Fifty times a year a pin is needed for the leg joints of a powered suit, where a lug swings in a fork. Measured from the fork's outer face, its two 6 mm cheeks have 10 mm bores and end at 50.2 mm, with a 38.2 mm gap between them. The 36 mm lug turns on two dry composite bushes of 10 mm bore, each 7 mm long including a 1 mm flange that stands outside the lug, one at either face. In a hard landing the lug pulls or pushes across the pin with an estimated 11.5 kN. At four of a suit's ten joints, a 12 mm wide spring eye also presses on the pin's middle with up to 3.3 kN. At two others the lug presses with about 25 kN in a hard step, and a sensor ring of 14.1 mm bore stands round the pin's near end. The pin must go in from one side and come out again for service.

Bending decides the steel. At 25 kN the 6 mm of each bush inside the lug pass 12,500 N to a cheek whose middle lies 7.1 mm further out, so the pin sees 12,500 × 7.1 / 97 = 915 MPa, with 160 MPa of shear; the joints with a spring eye stay below that. Hardened 42CrMo4 bears that, and gives the bushes a hard, ground surface to run on. The pin is turned from bar, hardened, and ground to 9.97 mm, which slides through the 10 mm bores.

A head 14 mm across and 2 thick stops it at one face and fits inside the sensor ring. At the other end a groove 1.05 wide, 0.1 mm beyond the fork, takes a standard 8 mm E clip, so no thread is needed and the pin comes out with pliers. The end runs on past the groove to back the clip, and its 0.8 mm chamfer leads through bushes and cheeks.

CAD program (FreeCAD, mm):

```python
"""Pivot pin. The fork's outer face, under the head, is z = 0; the pin runs from there toward -z."""

import FreeCAD as App
import Part
from FreeCAD import Vector

SLIP, LEAD = 0.03, 0.5  # the pin's play in its 10 mm bores; chamfer on the head's edge
PIN_D = 10
PIN_HEAD = 2
CLIP_GROOVE = (8, 1.05)
FORK_GAP = 38.2
CHEEK = 6
FORK_W = FORK_GAP + 2 * CHEEK
HINGE_RING = (14, 22, 5)
PIN_END = 3.6


def chamfered(profile):
    """Corners (r, z); a third number is a chamfer on that corner."""
    points = []
    for k, corner in enumerate(profile):
        here = Vector(corner[0], 0, corner[1])
        if len(corner) > 2:
            for way in (-1, 1):
                r, z = profile[(k + way) % len(profile)][:2]
                points.append(here + (Vector(r, 0, z) - here).normalize() * corner[2])
        else:
            points.append(here)
    return points


def half_section(*profile):
    """The face that is revolved about z."""
    points = chamfered(profile)
    return Part.Face(Part.makePolygon(points + [points[0]]))


def pivot_pin_profile(width):
    """For a fork of that width."""
    r, core, groove = (PIN_D - SLIP) / 2, CLIP_GROOVE[0] / 2, -width - 0.1
    beyond = groove - CLIP_GROOVE[1]
    return [
        (0, -width - PIN_END),
        (r, -width - PIN_END, 0.8),
        (r, beyond),
        (core, beyond),
        (core, groove),
        (r, groove),
        (r, 0),
        (HINGE_RING[0] / 2, 0),
        (HINGE_RING[0] / 2, PIN_HEAD, LEAD),
        (0, PIN_HEAD),
    ]


width = FORK_W

pin = half_section(*pivot_pin_profile(width)).revolve(Vector(0, 0, 0), Vector(0, 0, 1), 360)

result = pin
Part.show(result)
```
